A robot's flared skirt is made as a front and a back half of 3 mm ABS that butt together at its left and right sides, and each seam needs backing from inside. Heights are from the floor. The skirt's outer half width at the seam is 278 mm at 100, 269 at 260, 251 at 380, 225 at 500, 199 at 600, 146 at 780, 119 at 880 and 106 at 940. Its level sections are near-ellipses, whose half depths shrink from 282 in front and 305 behind at the bottom to 101 and 96 at the top. A level plate inside, at 70 to 76, comes within 6 of the skirt, and a flange begins at 954. Guests lean on the skirt with up to 60 N. With two seams to a robot, 400 pieces are needed a year.

The seam's glue line is only as wide as the skirt wall, so the strip has to carry the joint by overlap. I make it 30 mm wide, 15 mm on each half, and run it from 120 to 930 mm, clear of the plate below and the flange above. That gives each half at least 810 x 15 = 12,000 mm² of bond.

A flat strip bent to the flare wouldn't fit. Across its width the skirt curves away by about 0.3 mm at the bottom and 0.7 mm near the waist, two to five times the 0.15 mm glue line I want. So the strip is vacuum formed to the skirt's inner surface.

It is ABS like the skirt, which suits the same adhesive and expands with it. Two millimetres are enough for a backing that is bonded over its whole face. The shape is symmetrical enough about the seam for one pattern to serve both sides, turned half round.

CAD program (FreeCAD, mm):

```python
"""Seam strip."""

import math

import FreeCAD as App
import Part
from FreeCAD import Vector

SKIRT_WALL = 3
COVER_WALL = 2
BOND = 0.15  # glue line of a fitted piece
BODY = (  # z, half width, depth in front, depth behind, fullness
    (-15, 272, 276, 300, 2.05), (100, 278, 282, 305, 2.05), (260, 269, 274, 293, 2.05), (380, 251, 256, 270, 2.05),
    (500, 225, 229, 239, 2.05), (600, 199, 203, 209, 2.05), (780, 146, 153, 151, 2.1), (880, 119, 119, 115, 2.15),
    (940, 106, 101, 96, 2.2), (985, 104, 95, 89, 2.3), (1040, 114, 100, 90, 2.4), (1090, 127, 110, 96, 2.5),
    (1150, 139, 117, 101, 2.6), (1190, 153, 112, 100, 2.5), (1230, 164, 99, 93, 2.4), (1265, 160, 79, 80, 2.35),
    (1286, 141, 64, 68, 2.3), (1301, 105, 53, 56, 2.15), (1311, 69, 47, 49, 2.05), (1325, 48, 43, 44, 2),
    (1345, 42, 42, 42, 2), (1368, 42, 42, 42, 2))
SKIRT_SPAN = (-15, 1000)
STRIP_W, STRIP_SPAN = 30, (120, 930)  # strips behind the skirt's seams
FAR = 2000


def fair_curve(rows):
    """A batten through the rows: gives the row at 0 to 1 of its length."""
    steps = [math.dist(a[:4], b[:4]) for a, b in zip(rows, rows[1:])]
    rates = [[(v - u) / h for u, v in zip(a, b)] for a, b, h in zip(rows, rows[1:], steps)]
    slopes, run = [rates[0], *rates], [0]
    for step in steps:
        run.append(run[-1] + step)
    for _ in range(30):
        inner = [[(k * (3 * p - s) + h * (3 * q - t)) / (2 * (h + k)) for p, q, s, t in zip(a, b, c, d)]
                 for a, b, c, d, h, k in zip(rates, rates[1:], slopes, slopes[2:], steps, steps[1:])]
        slopes = [[(3 * r - s) / 2 for r, s in zip(rates[0], slopes[1])], *inner, [(3 * r - s) / 2 for r, s in zip(rates[-1], slopes[-2])]]

    def row(share):
        place = share * run[-1]
        k = min(max(sum(r <= place for r in run), 1), len(steps)) - 1
        t, h = (place - run[k]) / steps[k], steps[k]
        return [(1 + 2 * t) * (1 - t) ** 2 * a + t * (1 - t) ** 2 * h * p + t * t * (3 - 2 * t) * b + t * t * (t - 1) * h * q
                for a, b, p, q in zip(rows[k], rows[k + 1], slopes[k], slopes[k + 1])]
    return row


body_curve = fair_curve(BODY)


def faired(curve, count, start=0.0, end=1.0):
    return [curve(start + (end - start) * k / (count - 1)) for k in range(count)]


def body_share(z):
    low, high = 0.0, 1.0
    for _ in range(40):
        middle = (low + high) / 2
        low, high = (middle, high) if body_curve(middle)[0] < z else (low, middle)
    return low


def oval(fullness, count):
    """Points round a unit oval: fullness 2 is a circle, 3 nearly a rounded square."""
    turns = [math.pi / 2 + 2 * math.pi * (k + 0.5) / count for k in range(count)]
    return [(math.cos(t) / r, math.sin(t) / r) for t in turns
            for r in [(abs(math.cos(t)) ** fullness + abs(math.sin(t)) ** fullness) ** (1 / fullness)]]


def level_rings(rows, count):
    return [[Vector(half * u, (back if v > 0 else front) * v, z) for u, v in oval(fullness, count)] for z, half, front, back, fullness in rows]


def lofted(rings, out):
    """The solid through the rings, its skin moved outward by out."""
    wires, last = [], len(rings) - 1
    for i, ring in enumerate(rings):
        count = len(ring)
        middle = sum(ring, Vector()) * (1 / count)
        normals = [(ring[(j + 1) % count] - ring[j - 1]).cross(rings[min(i + 1, last)][j] - rings[max(i - 1, 0)][j]).normalize() for j in range(count)]
        if i == 0:
            way = math.copysign(1, normals[0].dot(ring[0] - middle))
        points = [p + n * (way * out) for p, n in zip(ring, normals)]
        if i in (0, last):
            axis = (ring[0] - middle).cross(ring[count // 4] - middle).normalize() * way
            level = sum((p - middle).dot(axis) for p in points) / count
            points = [p + axis * (level - (p - middle).dot(axis)) for p in points]
        curve = Part.BSplineCurve()
        curve.interpolate(Points=points, PeriodicFlag=True, Parameters=[float(k) for k in range(count + 1)])
        wires.append(Part.Wire([curve.toShape()]))
    return Part.makeLoft(wires, True, False, False, 8)


def skirt_skin(out):
    return lofted(level_rings(faired(body_curve, 22, *map(body_share, SKIRT_SPAN)), 32), out)


room = Part.makeBox(FAR, STRIP_W, STRIP_SPAN[1] - STRIP_SPAN[0], Vector(0, -STRIP_W / 2, STRIP_SPAN[0]))
strip = skirt_skin(-SKIRT_WALL - BOND).common(room)
strip = strip.cut(skirt_skin(-SKIRT_WALL - BOND - COVER_WALL))

result = strip
Part.show(result)
```
